Between a lithium pack and the control board above it we need one piece that holds the pack down and the board up. Its neighbours, with z = 0 on the tops of four hull posts, x from the middle and y from the outer posts:

- Posts at (±72.5, 0) and (±12, 22.5), for 2.9 thread-forming screws 13 long, put in from above through the board.
- The pack, 205 g, x ±67, y -20 to 18; its top is 1.3 below z = 0. Two foam pads, 18 × 28, go in between at (±52, -1).
- The board, 1.6 thick, underside at z = 4.5, x ±62 with ears to ±77, y -15 to 31.5. Solder pins point down in rows at y = -9, -4, 11 and 27.
- Three pack wires, up to 1.6 thick, rise at x = 32, 36 and 40, y = -14.4.

The pins must never reach the cells, even when the robot is dropped. Dry inside; 20,000 a year.

What matters most here is a closed sheet between pins and cells. So it is a plate with the board's own outline, 1.5 thick and without windows, moulded in ABS, which insulates. Its underside is flat, for the foam pads and as the parting face.

Above the plate 3 mm stay free for the pins. Three ribs, 1.2 thick, fill that height at y = -13.5, 0 and 19, clear of the rows of pins, and carry the board when plugs are pushed in. They also stiffen the plate against the pads.

Four bosses of 6.4 stand over the posts. The board's screws pass through them, so one set of four holds board, cover and pack: of 13 mm, 1.6 goes to the board and 4.5 to the cover, and 6.9 bite in the post. A notch 14 wide in the front edge lets the pack's wires up.

The part in FreeCAD (millimetres):

```python
"""Battery cover. The brief's origin, between the outer posts and level with their tops, lies here at y = -22, z = -39.7."""

import math
import FreeCAD as App
import Part
from FreeCAD import Vector

SIDES = (1, -1)


def both(*half):
    """A symmetric outline from its right half. A corner is (x, y, radius)."""
    return list(half) + [(-x, y, radius) for x, y, radius in reversed(half)]


def pairs_of(*places):
    """Each place, and its twin on the other side."""
    return [(s * x, y) for x, y in places for s in SIDES]


DRAFT = 0.8
CLEAR_D = 3.3
BOSS_D = 6.4
KEEPER_W, KEEPER_T, KEEPER_RIBS = -39.7, 1.5, (-35.5, -22, -3)  # the battery's cover lies between the cells and the board's pins
BOARD_W = -35.2
BOARD_SCREWS = pairs_of((72.5, -22), (12, 0.5))
LEAD_NOTCH = [(29, -37, 1), (29, -33, 1), (43, -33, 1), (43, -37, 1)]
BOARD_PLAN = both((62, -37, 1), (62, -29, 1), (77, -29, 2), (77, -15, 2), (62, -15, 1), (62, -1, 1), (18, -1, 1), (18, 9.5, 2)) + LEAD_NOTCH


def outline(corners, z):
    """A face at z, bounded by lines and by arcs that round its square corners."""
    points = [Vector(x, y, z) for x, y, _ in corners]
    bends = []
    for k, p in enumerate(points):
        radius = corners[k][2]
        back = (points[k - 1] - p).normalize()
        ahead = (points[(k + 1) % len(points)] - p).normalize()
        middle = p + (back + ahead) * (radius * (1 - math.sqrt(0.5)))
        bends.append((p + back * radius, middle, p + ahead * radius))
    edges = []
    for k, bend in enumerate(bends):
        edges.append(Part.Arc(*bend).toShape())
        edges.append(Part.LineSegment(bend[2], bends[(k + 1) % len(bends)][0]).toShape())
    return Part.Face(Part.Wire(edges))


def box(x0, x1, y0, y1, z):
    return Part.makePolygon([Vector(x0, y0, z), Vector(x1, y0, z), Vector(x1, y1, z), Vector(x0, y1, z), Vector(x0, y0, z)])


def rib(y, z0, z1):
    """A rib along x, 1.2 thick at z0, that tapers toward z1."""
    inset = (z1 - z0) * math.tan(math.radians(DRAFT))
    base = box(-78, 78, y - 0.6, y + 0.6, z0)
    tip = box(-78 + inset, 78 - inset, y - 0.6 + inset, y + 0.6 - inset, z1)
    return Part.makeLoft([base, tip], True, True)


def peg(d, z0, z1, where, draft=DRAFT):
    """A round boss or core pin, d across at z0, that tapers toward z1."""
    tip = d / 2 - (z1 - z0) * math.tan(math.radians(draft))
    return Part.makeCone(d / 2, tip, z1 - z0, Vector(*where, z0))


def make_battery_cover():
    """It holds the pack down, and carries the board on bosses and ribs."""
    top = KEEPER_W + KEEPER_T
    plate = Part.makeBox(160, 52, KEEPER_T, Vector(-80, -40, KEEPER_W))
    ribs = [rib(y, top, BOARD_W) for y in KEEPER_RIBS]
    bosses = [peg(BOSS_D, top, BOARD_W, where) for where in BOARD_SCREWS]
    cover = plate.multiFuse(ribs + bosses).removeSplitter()

    plan = outline(BOARD_PLAN, KEEPER_W).extrude(Vector(0, 0, BOARD_W - KEEPER_W))
    cover = cover.common(plan)

    for where in BOARD_SCREWS:
        cover = cover.cut(peg(CLEAR_D, KEEPER_W, BOARD_W, where, 0.5))
    return cover.removeSplitter()


result = make_battery_cover()
Part.show(result)
```
